A reversible motor turning at up to 24,000 rpm must draw air from both ends and throw it out through side windows, which lie 3.7 to 12.9 mm behind the rotor core's rear face in a 40 mm bore. The fan, one of 200,000 a year, fixes to the rotor: the core offers five slot mouths, 3 mm wide at 13.1 mm radius and narrowing by 15 degrees a side to the 14.5 mm rim, and the commutator offers a 16 mm flange from 7 to 9 mm behind the core. It must clear end turns that reach 12.2 mm radius and 5.4 mm back, wire hooks of 7.9 mm radius between the slots' directions, and a fixed brush deck at 16 mm, from which four rivets of 2.8 mm at 11 mm radius stand out 0.45 mm toward the fan.

Both directions count equally, so the 20 blades are flat and radial. They are 8.5 mm long and span 4 to 12.5 mm behind the core, right under the windows. PA6-GF30 is light and stiff, and a two-plate mould forms the whole fan.

The blades hang from a 1.6 mm ring, 37 mm across, which leaves 1.5 mm to the bore, 1.9 mm to the brush deck and 1.45 mm to its rivets. Its 22 mm eye lets air from the brushes in.

Five legs stand on the core outside the end turns. Each ends in a dovetail key 3 mm long, 0.05 mm clear a side, which the narrowing slot mouth holds against flying outward; glue fills the play. Five fingers 0.8 mm thick, between the wire hooks, snap over the commutator's flange. Their barbs overlap it by 0.45 mm and stop the fan from moving back.

The part in FreeCAD (millimetres):

```python
"""Fan. The ring's front is z = 0. Five legs stand on the core and key into the slots' mouths; five fingers snap over the commutator's flange."""

from math import radians, tan

import FreeCAD as App
import Part
from FreeCAD import Vector

SLOTS = 5
SHEETS = 54
SHEET_T = 0.5
CORE_Z = 10
CORE_L = SHEETS * SHEET_T
CORE_END = CORE_Z + CORE_L
MOUTH_R, MOUTH_W, MOUTH_FLARE = 13.1, 3, 15  # the mouths narrow outward, and so hold the fan's keys
NECK_L = 7
DRAFT = 0.5
HUB_Z = CORE_END + NECK_L
FLANGE_R = 8
BLADES, BLADE_T, BLADE_H, FAN_R, FAN_Z, FAN_T = 20, 1.1, 8.5, 18.5, 49.5, 1.6
FAN_EYE, LEG_IN, LEG_OUT, LEG_W, KEY_L, KEY_PLAY = 11, 12.9, 14.4, 4.4, 3, 0.05
SNAP_T, SNAP_W, SNAP_PLAY, SPOKE_T = 0.8, 4, 0.05, 0.9
BARB, BARB_LAND, BARB_L, BARB_PLAY = 0.5, 0.2, 1.1, 0.2

ORIGIN, X, Z = Vector(0, 0, 0), Vector(1, 0, 0), Vector(0, 0, 1)


def mouth(depth, play=0):
    """One side of a slot's mouth, from the slot outward."""
    return [(MOUTH_R + x, MOUTH_W / 2 - play - x * tan(radians(MOUTH_FLARE))) for x in (0, depth)]


def mirrored(side):
    return [(x, -y) for x, y in side] + side[::-1]


def face(points):
    return Part.Face(Part.makePolygon(points + points[:1]))


def drafted(x, length, width, depth):
    """A block centred on (x, 0) that hangs from z = 0 and narrows downward."""
    a, b, d = length / 2, width / 2, depth * tan(radians(DRAFT))
    block = Part.makeWedge(x - a, 0, -b, d - b, x - a + d, x + a, depth, b, b - d, x + a - d)
    return block.rotated(ORIGIN, X, -90)


def around(shape, count):
    return [shape.rotated(ORIGIN, Z, i * 360 / count) for i in range(count)]


SNAP_R, SNAP_L = FLANGE_R + SNAP_PLAY, FAN_Z - HUB_Z + BARB_PLAY
SNAP_INSIDE = [(SNAP_R + 0.1, SPOKE_T), (SNAP_R, -SNAP_L)]

leg, tip = FAN_Z - CORE_END, -SNAP_L - BARB_L
corner_r = SNAP_R + SNAP_T + 0.1
profile = [*SNAP_INSIDE, (SNAP_R - BARB, -SNAP_L), (SNAP_R - BARB, -SNAP_L - BARB_LAND), (SNAP_R + 0.1, tip), (SNAP_R + SNAP_T, tip),
           (corner_r, 0), (FAN_EYE + 1, 0), (FAN_EYE + 1, SPOKE_T)]
# drawn on the -x side, so that the seam stays clear of the finger
finger = face([Vector(-r, 0, z) for r, z in profile]).revolve(ORIGIN, Z, 360)
corner = [e for e in finger.Edges if isinstance(e.Curve, Part.Circle) and abs(e.Curve.Radius - corner_r) < 1e-4]
finger = finger.makeFillet(0.4, corner)  # the corner between finger and spoke
finger = finger.common(drafted(FAN_R / 2, FAN_R, SNAP_W, FAN_T - tip).translated(Vector(0, 0, FAN_T)))

key = face([Vector(x, y, -leg) for x, y in mirrored(mouth(LEG_OUT - MOUTH_R - 0.15, KEY_PLAY))]).extrude(Vector(0, 0, -KEY_L))
blades = around(drafted((LEG_IN + FAN_R) / 2, FAN_R - LEG_IN - 0.4, BLADE_T, BLADE_H), BLADES)
legs = around(drafted((LEG_IN + LEG_OUT) / 2, LEG_OUT - LEG_IN, LEG_W, leg), SLOTS)

fan = Part.makeCylinder(FAN_R, FAN_T).cut(Part.makeCylinder(FAN_EYE, FAN_T))
fan = fan.multiFuse(blades + legs + around(key, SLOTS) + around(finger, SLOTS))

result = fan.removeSplitter()
Part.show(result)
```
